The front axle beam of a delivery robot rocks about a lengthwise shaft of 22 mm diameter, and this part is the shaft's housing in the welded frame. It holds two flanged plain bushes, 25 mm outside and 20 mm long, with flanges 32 mm across and 1.5 mm thick; the front flange runs against the beam's rear face, 15 mm behind the beam's middle. A frame plate 4 mm thick, its front face 171 mm behind the beam's middle, carries the housing, with steel webs along it. The axle's load of 700 N can triple in a bump. One per robot, 25 a year, in road splash.

The housing sticks out from its plate like a bracket, so bending at the plate sizes it: 2.1 kN x 171 mm = 359 N m. A steel tube of 34 mm outside and 25 mm bore has a section modulus of 2,730 mm³, which gives 131 MPa against a yield of 235, even without help from the webs. The 34 mm also backs the bushes' 32 mm flanges fully.

It is 165.5 mm long. It starts one flange thickness behind the beam and passes right through the plate, so the rear bush sits at the plate and the front one right behind the beam.

Both bushes share one straight bore with no steps. Welding pulls a tube out of true, so the lathe leaves the bore undersize, and it is drilled and reamed to 25 mm straight through from the front after welding. Half-millimetre chamfers lead the bushes in.

The part in build123d (millimetres):

```python
"""Pivot tube, drawn upright: Z points forward along the shaft, from the tube's rear end. PIVOT_X gives its two ends from the beam's middle."""

import math
from build123d import *

PIVOT_TUBE_D = 34
PIVOT_X = (-182, -16.5)
PIVOT_BORE = 25


def outline(*corners):
    """A face through corners (x, y), or (x, y, r) where they are rounded."""
    points, ends = [Vector(c[0], c[1]) for c in corners], []
    for k, corner in enumerate(corners):
        at = points[k]
        back, on = (points[k - 1] - at).normalized(), (points[(k + 1) % len(points)] - at).normalized()
        r, half = corner[2] if len(corner) > 2 else 0, math.radians(back.get_angle(on)) / 2
        ends.append((at + back * (r / math.tan(half)), at + (back + on).normalized() * (r / math.sin(half) - r), at + on * (r / math.tan(half))) if r else (at,))
    edges = []
    for k, end in enumerate(ends):
        if len(end) == 3:
            edges.append(Edge.make_three_point_arc(*end))
        if (ends[(k + 1) % len(ends)][0] - end[-1]).length > 1e-6:
            edges.append(Edge.make_line(end[-1], ends[(k + 1) % len(ends)][0]))
    return Face(Wire(edges))


def spun(*corners, mode=Mode.ADD):
    """Revolves an outline of (radius, z) about Z."""
    revolve(Plane.XZ * outline(*corners), Axis.Z, mode=mode)


def sleeve(bore, d, length, edge=0.5):
    spun((bore / 2 + edge, 0), (d / 2 - edge, 0), (d / 2, edge), (d / 2, length - edge), (d / 2 - edge, length), (bore / 2 + edge, length), (bore / 2, length - edge), (bore / 2, edge))


with BuildPart() as tube:
    sleeve(PIVOT_BORE, PIVOT_TUBE_D, PIVOT_X[1] - PIVOT_X[0])

result = tube.part
```
